- Soft, clear body of a robot fingertip that senses touch by light: it carries light from LEDs to photodiodes, and pressing it changes what arrives.
- Datum: the finger's axis, heights from the knuckle's axis. The front senses.
- It surrounds a finished ten-sided core. The front boards' faces are 11.0 mm from the axis, from 34.5 to 94 mm high; sloping boards lead to a top one at 107.5 mm.
- At each side stands one more board, 5 mm wide, from 53 to 94 mm high. It faces forward and 25° outward, and its face runs from 11.8 mm to 16.5 mm from the axis.
- Behind, a flat circuit board's face is 13.3 mm from the axis, from 57.5 to 96.5 mm. A cable socket on it needs a window 14 mm wide, open up to 66 mm.
- Below that board, from 42.5 to 57.5 mm, the core's own solid back fills the rear.
- A thin opaque skin follows over it.
- Load: 18 N at the rounded end; the boards must not be felt.
- Room: 40 mm across, 120 mm high.
- Ten a year.

Light has to pass over neighbouring boards, and a finger's press must not bottom out on them, so I want about the same generous depth over the front and the rounded end. A radius of 18 mm gives 7 mm over the middle of each front board. A hemisphere centred at 96.5 mm ends at 114.5 mm, which is again 7 mm over the top board; over the sloping ones it is about 8 mm. Over the outer edges of the two side boards it thins to 1.5 mm. They can be felt there, so things must be gripped with the front and the rounded end, not with the sides. How far it yields under 18 N has to be tried on the first casting.

The front reaches down to 34 mm, just below the lowest board. At the rear it stands on the core's solid back, at 57.5 mm. Above the socket the silicone also covers the rear board, 4.7 mm deep at the middle, and protects its parts. The window stays empty.

Clear silicone is cast round the core in a two-part mould. It takes the core's shape exactly, without air gaps that would scatter light, and a simple mould suits ten a year.

The model, in build123d:

```python
"""Waveguide."""

import functools
import math
from build123d import *

FINGERS = 5
SECTOR = 360 / FINGERS
HINGE_H = 28  # flexion axis to the hinge bracket's mounting face
LEAD_IN = 0.3  # by which the radius of the neck's spigot narrows toward its end
SPIGOT_PLAY, SPIGOT_H = 0.2, 1.5
HINGE_PILOT, NECK_PCD = 8, 16
TIP_R, TIP_L, DOME_Z = 18, 72, 96.5
GUIDE_T = 7
BODY_Z = DOME_Z + TIP_R - TIP_L  # where the back begins
SKIRT_Z = 34  # the sensing side reaches further down
NECK_D, NECK_FLATS = 24, 22
INSERT_D, INSERT_L, INSERT_PLAY = 3.5, 5, 0.1  # bonded in, since cured resin does not melt
TILE_T, TILE_W = 0.8, 5
FLEX_T = 0.1
CREASE_R = 10 * FLEX_T  # inside radius of every bend: the copper is strained by 2.3 % at most, once
FLANK_Y = 12.2  # the film runs round one flank, from the ledge to the scanner board
FACETS = 10
FACET = TIP_R - GUIDE_T - TILE_T  # axis to a facet
LEDGE_X = 1  # where the skeleton's back begins
LEDGE_TILT, LEDGE_W, LEDGE_MIDDLE = 25, 7.4, 3.35  # the two ledges, whose strips shine along the surface, lean back from the last facets' edges
CORE_TOP, STRIP_TOP, STRIP_LANDS_Z, LONG_STRIP_Z, SHORT_STRIP_Z = 95.5, 94, 70, 34.5, 53
PETAL_Z, CROWN_Z, CROWN, CROWN_TILE, PETAL_L, PETAL_DROP = 96, 106.7, 5, 3.9, 10.2, 0.2
PETAL_TILT = math.degrees(math.atan2(FACET - CROWN, CROWN_Z - PETAL_Z))
SCANNER_X = 12.5
SCANNER_Z = 57.5
SCANNER_W = 22
SCANNER_L = 39
SCANNER_FACE = SCANNER_X + TILE_T
PAD_W, PAD_X, PAD_Z = 14, (20, 18), 53  # the bare pad on the back: width, rise at its two ends, and where it slopes down to the socket
PAD_HOLE_D, PAD_HOLE_X, PAD_HOLE_Z = 2.5, 15, 47  # takes a locating pin of each mould
TROUGH_W, TROUGH_L, TROUGH_R = 8.5, 4, 4  # under the flat cable: its stiff end lies in line with the socket
SOCKET_Z = 66  # upper end of the window over the flat cable's socket
UP, DOWN = (Align.CENTER, Align.CENTER, Align.MIN), (Align.CENTER, Align.CENTER, Align.MAX)


def at(frame, x=0.0, y=0.0, z=0.0):
    """A point of a frame, in the frame that holds it."""
    return (frame * Pos(x, y, z)).position


def around(frames, *points):
    """The same points in each of the frames, in plan."""
    return [(at(f, *p).X, at(f, *p).Y) for f in frames for p in points]


def ring(diameter, count):
    return around([Rot(0, 0, k * 360 / count) for k in range(count)], (diameter / 2, 0))


def slab(x, y, z):
    """A block between two limits on each axis."""
    return Solid.make_box(x[1] - x[0], y[1] - y[0], z[1] - z[0], Plane((x[0], y[0], z[0])))


OUTWARD = {1: Rot(0, 90, 0), -1: Rot(0, -90, 0)}  # z toward the finger's back or front


def on_facet(turn):
    """A board on a long facet: its x along the finger, its z outward, its lands at the origin."""
    return Rot(0, 0, turn) * Location(Plane((-FACET, 0, STRIP_LANDS_Z), x_dir=(0, 0, 1), z_dir=(-1, 0, 0)))


FACET_TURN = 360 / FACETS
LONG_STRIPS = [on_facet(k * FACET_TURN) for k in (-1, 0, 1)]
SIDE_STRIPS = [on_facet(k * FACET_TURN) for k in (-2, 2)]
CORE_HALF = FACET / math.cos(math.radians(FACET_TURN / 2))  # axis to a facet's edge
LEDGES = {s: Pos(0, s * CORE_HALF) * Rot(0, 0, -s * LEDGE_TILT) for s in (-1, 1)}
LEDGE_STRIPS = [ledge * Pos(FACET, s * LEDGE_MIDDLE) * on_facet(0) for s, ledge in LEDGES.items()]
PETALS = [Rot(0, 0, k * SECTOR) * Pos(-(FACET + CROWN) / 2, 0, (PETAL_Z + CROWN_Z) / 2) * Rot(0, PETAL_TILT - 90, 0) * Pos(-PETAL_DROP, 0) for k in range(5)]
CROWN_PLACE = Pos(0, 0, CROWN_Z)
SCANNER_PLACE = Location(Plane((SCANNER_X, 0, SCANNER_Z), x_dir=(0, 1, 0), z_dir=(1, 0, 0)))
FAR = 2 * TIP_R
FOLDS = [*around([LEDGES[1]], (0, LEDGE_MIDDLE + TILE_W / 2)), *around([Rot(0, 0, 90 + k * FACET_TURN) for k in range(6)], (CORE_HALF, 0)),
         *around([LEDGES[-1]], (0, -LEDGE_W)), (SCANNER_X, -FLANK_Y), (SCANNER_X, SCANNER_W / 2)]


def tile(x0, x1, width=TILE_W):
    with BuildPart() as board:
        with Locations(((x0 + x1) / 2, 0)):
            Box(x1 - x0, width, TILE_T, align=UP)
    return board.part


def make_long_strip():
    """Four photodiodes between five pairs of LEDs."""
    return tile(LONG_STRIP_Z - STRIP_LANDS_Z, STRIP_TOP - STRIP_LANDS_Z)


def make_short_strip():
    """Three photodiodes and three pairs of LEDs."""
    return tile(SHORT_STRIP_Z - STRIP_LANDS_Z, STRIP_TOP - STRIP_LANDS_Z)


def make_dome_petal():
    """One photodiode and one LED."""
    return tile(-PETAL_L / 2, PETAL_L / 2)


def make_dome_crown():
    """One photodiode under the apex."""
    with BuildPart() as board:
        with BuildSketch():
            RegularPolygon(CROWN_TILE, 5, major_radius=False)
        extrude(amount=TILE_T)
    return board.part


def make_scanner_board():
    """Two 32-way multiplexers, the amplifier, the LED driver and the flat cable's socket."""
    with BuildPart() as board:
        Box(SCANNER_W, SCANNER_L, TILE_T, align=(Align.CENTER, Align.MIN, Align.MIN))
    return board.part


SENSOR_BOARDS = {"Long strip": (make_long_strip, LONG_STRIPS), "Short strip": (make_short_strip, LEDGE_STRIPS + SIDE_STRIPS), "Dome petal": (make_dome_petal, PETALS),
                 "Dome crown": (make_dome_crown, [CROWN_PLACE]), "Scanner board": (make_scanner_board, [SCANNER_PLACE])}


def bent_outline(first, bends, last, inset):
    """The film's outer face, or what lies inset behind it: anticlockwise from the first corners, round the bends, to the last ones."""
    points = [Vector(p) for p in (first[-1], *bends, last[0])]
    with BuildSketch() as section:
        Polygon(*first, *bends, *last, align=None)
        if inset:
            offset(amount=-inset, kind=Kind.INTERSECTION)
        for a, p, b in zip(points, points[1:], points[2:]):
            convex = (p - a).cross(b - p).Z > 0
            fillet(section.vertices().sort_by_distance(p)[0], CREASE_R + (FLEX_T - inset if convex else inset))
    return section.sketch


def wrapped(inset):
    """What the flexible circuit encloses, in plan, left open on the side of its two free edges."""
    return bent_outline(around([LEDGES[1]], (0, TIP_R)), FOLDS[1:-1], [(SCANNER_X, FAR)], inset)


def domed(inset):
    """What it encloses in x and z, from the crown down over the first petal."""
    return Plane.XZ * bent_outline([(FAR, CROWN_Z)], [(-CROWN, CROWN_Z), (-FACET, PETAL_Z)], [(-FACET, STRIP_TOP), (FAR, STRIP_TOP)], inset)


@functools.cache
def make_flex_circuit():
    """The film of the rigid-flex board: a sleeve round the core, and a tongue that ends in a star on the dome. It runs on under every rigid area."""
    with BuildPart() as arm:
        extrude(domed(0) - domed(FLEX_T), TILE_W / 2, both=True)
        add(slab((-FAR, 0), (-FAR, FAR), (CORE_TOP, CROWN_Z)), mode=Mode.INTERSECT)
        tongue = arm.part
        split(bisect_by=Plane(PETALS[0] * Pos(-PETAL_L / 2, 0) * OUTWARD[1]), keep=Keep.TOP)
    with BuildPart() as flex:
        with BuildSketch(Plane.XY.offset(SCANNER_Z)):
            add(wrapped(0))
            add(wrapped(FLEX_T), mode=Mode.SUBTRACT)
            with Locations(Pos(*FOLDS[0]) * Rot(0, 0, -LEDGE_TILT), Pos(SCANNER_X, FOLDS[-1][1])):
                Rectangle(2 * TILE_W, FAR, align=(Align.CENTER, Align.MIN), mode=Mode.SUBTRACT)
        extrude(amount=CORE_TOP - SCANNER_Z)
        add(tongue)
        with Locations([Rot(0, 0, k * SECTOR) for k in range(1, len(PETALS))]):
            add(arm.part)
        for make, places in SENSOR_BOARDS.values():
            underside = make().faces().sort_by(Axis.Z)[0]
            extrude([underside.moved(where) for where in places], FLEX_T)
    return flex.part


def faceted_core(grow, low, high):
    """Ten long facets, with the film's radius on their edges; grow = TILE_T gives the surface of the rigid areas."""
    with BuildPart() as core:
        with BuildSketch(Plane.XY.offset(low)):
            RegularPolygon(FACET + grow, FACETS, major_radius=False, rotation=FACET_TURN / 2)
        extrude(amount=high - low)
        fillet(core.edges().filter_by(Axis.Z), CREASE_R)
    return core.part


def dome_core():
    """Five slopes under the petals, and the crown, with the film's radius between them."""
    with BuildPart() as dome:
        add(faceted_core(-FLEX_T, CORE_TOP, CROWN_Z))
        slope = extrude(domed(FLEX_T), FAR, both=True, mode=Mode.PRIVATE)
        for k in range(len(PETALS)):
            add(Rot(0, 0, k * SECTOR) * slope, mode=Mode.INTERSECT)
    return dome.part


def capsule(radius, grow=0):
    """The fingertip's outer form: a dome on a cylinder whose sensing side reaches further down than its back."""
    with BuildPart() as form:
        with BuildSketch(Plane.XZ):
            with BuildLine():
                Polyline((0, DOME_Z + radius), (0, SKIRT_Z - grow), (radius, SKIRT_Z - grow), (radius, DOME_Z))
                CenterArc((0, DOME_Z), radius, 0, 90)
            make_face()
        revolve(axis=Axis.Z)
        add(slab((LEDGE_X + grow, FAR), (-FAR, FAR), (0, BODY_Z - grow)), mode=Mode.SUBTRACT)
    return form.part


def back_pad(width, rise, z, edge=0):
    with BuildPart() as pad:
        with BuildSketch(Plane.XZ):
            Polygon((SCANNER_X, z[0]), (rise[0], z[0]), (rise[1], z[1]), (SCANNER_X, z[1]), align=None)
        extrude(amount=width / 2, both=True)
        if edge:
            fillet([e for e in pad.edges() if e.center().X > SCANNER_X and e.center().Z > z[0] + edge], edge)
    return pad.part


def neck():
    with BuildPart() as stem:
        with Locations((0, 0, HINGE_H)):
            Cylinder(NECK_D / 2, BODY_Z - HINGE_H, align=UP)
            Box(NECK_D, NECK_FLATS, BODY_Z - HINGE_H, align=UP, mode=Mode.INTERSECT)
        add(slab((-FAR, LEDGE_X), (-FAR, FAR), (SKIRT_Z, BODY_Z)), mode=Mode.SUBTRACT)
    return stem.part


def socket_window():
    return slab((SCANNER_X, FAR), (-PAD_W / 2, PAD_W / 2), (BODY_Z, SOCKET_Z))


@functools.cache
def make_skeleton():
    flank = FACET * math.sin(math.radians(FACET_TURN))  # where the long strips end and the short ones begin
    with BuildPart() as skeleton:
        with Locations((0, 0, BODY_Z)):
            Cylinder(TIP_R, SCANNER_Z - BODY_Z, align=UP)
        split(bisect_by=Plane.YZ.offset(LEDGE_X), keep=Keep.TOP)
        with Locations([ledge * Pos(FLEX_T, 0, SHORT_STRIP_Z) for ledge in LEDGES.values()]):  # the ledges' strips stand on these steps
            Box(TILE_W, FAR, TIP_R, align=(Align.MAX, Align.CENTER, Align.MIN), mode=Mode.SUBTRACT)
        add(faceted_core(-FLEX_T, SKIRT_Z, SHORT_STRIP_Z))
        add(faceted_core(TILE_T, SKIRT_Z, SHORT_STRIP_Z) & slab((-flank, LEDGE_X), (-FAR, FAR), (0, SHORT_STRIP_Z)))
        with BuildSketch(Plane.XY.offset(SHORT_STRIP_Z)):
            add(wrapped(FLEX_T))
            Circle(TIP_R, mode=Mode.INTERSECT)
        extrude(amount=CORE_TOP - SHORT_STRIP_Z)
        add(dome_core())
        add(back_pad(PAD_W, PAD_X, (BODY_Z, PAD_Z)))
        with BuildSketch(Plane.XZ):  # the pad's slope
            Polygon((PAD_X[1], PAD_Z), (PAD_X[1], SCANNER_Z), (SCANNER_FACE, SCANNER_Z), align=None)
        extrude(amount=PAD_W / 2, both=True, mode=Mode.SUBTRACT)
        with BuildSketch(Plane.XZ):
            with Locations((SCANNER_FACE, SCANNER_Z)):
                RectangleRounded(FAR, 2 * (TROUGH_L + TROUGH_R), TROUGH_R, align=(Align.MIN, Align.CENTER))
        extrude(amount=TROUGH_W / 2, both=True, mode=Mode.SUBTRACT)
        add(neck())
        with Locations((0, 0, HINGE_H)):
            Cone((HINGE_PILOT - SPIGOT_PLAY) / 2 - LEAD_IN, (HINGE_PILOT - SPIGOT_PLAY) / 2, SPIGOT_H, align=DOWN)
            with Locations(ring(NECK_PCD, 4)):
                Cylinder((INSERT_D + INSERT_PLAY) / 2, INSERT_L, align=UP, mode=Mode.SUBTRACT)
        with Locations(Pos(PAD_HOLE_X, 0, PAD_HOLE_Z) * OUTWARD[1]):
            Cylinder(PAD_HOLE_D / 2, TIP_R, align=UP, mode=Mode.SUBTRACT)
    return skeleton.part


def sensor_core():
    """All that stands in the mould: the skeleton and the rigid-flex board."""
    return [make_skeleton(), make_flex_circuit(), *[make().moved(where) for make, places in SENSOR_BOARDS.values() for where in places]]


@functools.cache
def make_waveguide():
    """Clear silicone cast on the finished core, and coated with aluminium-filled silicone as its mirror; behind, it pots the scanner board above its socket."""
    core = sensor_core()
    with BuildPart() as guide:
        add(capsule(TIP_R))
        add(socket_window(), mode=Mode.SUBTRACT)
        for piece in core:
            add(piece, mode=Mode.SUBTRACT)
    return guide.part


result = make_waveguide()
```
